- What it does: cushions one half of a landing skid on a 2.4 kg aircraft, and carries it on flat ground.
- Skid: a carbon tube of 10 mm diameter. Measured from the middle of the skid, a fitting ends at 20 mm and a rubber end cap begins at 114.5 mm.
- The fitting's barrel is 14 mm in diameter and the cap 12.5 mm, both centred on the tube. Neither may touch flat ground.
- A landing at 1 m/s puts about 82 N on each sleeve.
- Grass, gravel, concrete and sun. The owner should be able to replace it without tools or glue.
- 16,000 a year.

Soft contact at little weight calls for foam, blown in a mould round a mandrel that forms the bore.

The bore is 9.7 mm on a 10 mm tube. That 3% stretch holds the sleeve without glue, and it still pulls off by hand. A length of 94 mm fills the space between fitting and cap with half a millimetre to spare, so the sleeve cannot wander.

The outside is 19 mm across. That leaves 4.5 mm of foam under the tube and holds the 14 mm barrel 2.5 mm off flat ground. The foam can give by that much before the barrel touches. At that squeeze the sleeve rests on a patch of about 13 by 80 mm, so 82 N is 0.08 MPa. Soft cushion foam takes a tenth of this or less, and would let the barrel strike. The sleeve therefore needs a firm closed-cell foam, such as EPDM, which also stands sun and wet grass. Pressed onto a flat plate with 82 N, it must give by less than 2.5 mm; the first mouldings have yet to show this.

Five grooves, 1.4 mm deep, divide the outside into six rings; 3.1 mm of foam remains beneath them. The end edges are bevelled by 1.4 mm and the rings' edges are rounded.

CAD program (CadQuery, mm):

```python
"""Skid sleeve. z runs along the tube from the sleeve's end beside the fitting, 20.3 mm from the middle of the skid."""

import cadquery as cq

SKID_D = 10
SLEEVE_D, SLEEVE_L, SLEEVE_RINGS, GROOVE_W, GROOVE_DEPTH = 19, 94, 6, 2.2, 1.4
SOFT_BORE = SKID_D - 0.3  # sleeves and caps are stretched over the tube

r, pitch = SLEEVE_D / 2, SLEEVE_L / SLEEVE_RINGS
points = [(SOFT_BORE / 2, 0), (r - 1.4, 0), (r, 1.4)]
for z in (k * pitch for k in range(1, SLEEVE_RINGS)):
    points += [
        (r, z - GROOVE_W / 2 - 0.4),
        (r - GROOVE_DEPTH, z - GROOVE_W / 2 + 0.2),
        (r - GROOVE_DEPTH, z + GROOVE_W / 2 - 0.2),
        (r, z + GROOVE_W / 2 + 0.4),
    ]
points += [(r, SLEEVE_L - 1.4), (r - 1.4, SLEEVE_L), (SOFT_BORE / 2, SLEEVE_L)]

sleeve = (
    cq.Workplane("XZ")
    .polyline(points)
    .close()
    .revolve(360, (0, 0, 0), (0, 1, 0))
    .edges("%CIRCLE")
    .filter(lambda e: e.radius() > r - 0.1)
    .fillet(1)
)

result = sleeve
```
